- What it does: lets a firefighter aim a monitor by hand when the power is gone, by turning a drive shaft.
- Shaft end: 7.97 mm in diameter and 5.5 mm long, standing on a 15 mm shoulder. A flat lies 3.2 mm from the axis and starts 0.5 mm above the shoulder.
- A fixed cover, 44 mm across, lies 1 mm below the shoulder.
- Hand torque: about 1 N m, with gloves.
- It also spins with the motor, at up to 130 rpm, close to cables and branches.
- Fully exposed to rain, sun and ash. One of the two faces straight up.
- Two per monitor, 800 a year.

A knob that spins under power must not catch a cable or a glove, so this one is a smooth, flat disc without a handle. At 44 mm it matches the cover beneath it, and 1 N m takes about 45 N at the rim.

It is 7.5 mm thick, turned from 6061 bar and black anodised. The 8 mm bore is blind, 5.8 mm deep. That clears the 5.5 mm shaft end and leaves 1.7 mm of metal on top, so no rain runs down the bore.

An M3 set screw bears on the shaft's flat, 3 mm above the shoulder. From the rim inward the hole is 3.4 mm plain for 11 mm, and only the last 7 mm before the bore is tapped. A short 6 mm screw therefore reaches the flat, and nothing stands out of the rim. The upper edge has a 1.2 mm chamfer for the hand.

The part in OpenSCAD (millimetres):

```openscad
// Knob. Z runs outward along the shaft's axis; the shoulder that the knob stands on lies at z = 36.5.

$fn = 192;

PITCH = 0.5;  // M3
SHAFT_TIP = 42;
KNOB_D = 44;
KNOB_Z = 36.5;
KNOB_TOP = 44;
KNOB_BORE = 8;
KNOB_SCREW = 39.5;
KNOB_CHAMFER = 1.2;
SCREW_D = 3;
SCREW_CLEARANCE = 3.4;
SCREW_DEPTH = 11;
THREAD = 8.5;
eps = 0.5;

// A hole along +z: full diameter to depth, then the drill's point.
module drilled(d, depth, point = 118) {
    tip = depth + d / 2 / tan(point / 2);
    rotate_extrude()
        polygon([[0, -eps], [d / 2, -eps], [d / 2, depth], [0, tip]]);
}

// size and thread: size and depth of its thread.
module tapped(size, pitch, thread) {
    drilled(size - pitch, thread + 2 * pitch);
    translate([0, 0, -eps])
        cylinder(d = size, h = thread + eps);
}

module knob_out() {
    r = KNOB_D / 2;
    rotate_extrude()
        polygon([
            [0, KNOB_Z],
            [r - 0.5, KNOB_Z],
            [r, KNOB_Z + 0.5],
            [r, KNOB_TOP - KNOB_CHAMFER],
            [r - KNOB_CHAMFER, KNOB_TOP],
            [0, KNOB_TOP]
        ]);
}

module knob_holes() {
    translate([KNOB_D / 2, 0, KNOB_SCREW])
        rotate([0, -90, 0]) {
            drilled(SCREW_CLEARANCE, SCREW_DEPTH);
            translate([0, 0, SCREW_DEPTH])
                tapped(SCREW_D, PITCH, THREAD);
        }
}

difference() {
    knob_out();
    translate([0, 0, KNOB_Z - eps])
        cylinder(d = KNOB_BORE, h = SHAFT_TIP - KNOB_Z + 0.3 + eps);
    knob_holes();
}
```
